- Guides a robot's counterweight on flat steel bars inside the column, at each corner of the stack seen from the front.
- Datum: the stack's upright axis; x toward the guide.
- Guide: flat bar 5 mm thick, standing out from the column wall. Its free edge is at x = 161, the wall at x = 201. It is welded in, so its place varies by about a millimetre.
- Seat: the stack's level end face, with two M6 threads at x = 122, y = ±12.
- The stack is lowered through an opening that reaches to x = 180.
- Side load under 50 N. Speed up to 0.9 m/s over 1,450 mm.
- Dust; no regular greasing.
- Four to a robot, 480 a year.

A lightly loaded slide that nobody greases suits acetal on steel. I saw the block from bar, 68 × 44 × 20 mm, then slot and drill it; so simple a shape doesn't call for a mould.

Seated from x = 108, the block ends at x = 176 and passes the opening with 4 mm to spare. Its slot is 5.6 mm wide, which leaves 0.3 mm on each face of the guide, and its floor stops 0.3 mm short of the guide's edge. One shoe thus guides in both directions. The guide is held over 15 mm, so 50 N on 15 × 20 mm is only 0.17 MPa. Toward the wall, the guide's edge bears on the slot's floor over 5 × 20 mm, which makes 0.5 MPa. Acetal bears both easily at rest, but at 0.9 m/s they come to 0.15 and 0.45 MPa·m/s, and plain acetal running dry stands only about 0.1 without a pause. The brief doesn't say how much of the time the side load acts, so wear is still open: before the series, a shoe must run dry under 50 N at the robot's own pace, and its slot be measured.

The holes are 8 mm for M6 screws. That lets each shoe shift by 1 mm to suit its welded guide before wide washers clamp it.

The model, in OpenSCAD:

```openscad
// Weight shoe.
//
// The origin lies on the stack's end face, 108 mm from the stack's axis;
// x points toward the guide and z away from the stack.

$fn = 96;

COLUMN_W = 410;
WALL = 4;
INSIDE_W = COLUMN_W - 2 * WALL;
GUIDE_W = 40;
GUIDE_T = 5;
SHOE = [68, 44, 20];
SHOE_X = 108;
SHOE_PLAY = 0.3;
SHOE_HOLES = [[14, -12], [14, 12]];
SHOE_HOLE_D = 8;

// Round holes in a profile.
module holes(spots, d) {
    for (p = spots)
        translate(p)
            circle(d = d);
}

SHOE_SLOT_X = INSIDE_W / 2 - GUIDE_W - SHOE_X - SHOE_PLAY;
SHOE_SLOT_W = GUIDE_T + 2 * SHOE_PLAY;

module shoe() {
    linear_extrude(height = SHOE[2])
        difference() {
            translate([0, -SHOE[1] / 2])
                square([SHOE[0], SHOE[1]]);
            translate([SHOE_SLOT_X, -SHOE_SLOT_W / 2])
                square([GUIDE_W, SHOE_SLOT_W]);
            holes(SHOE_HOLES, SHOE_HOLE_D);
        }
}

shoe();
```
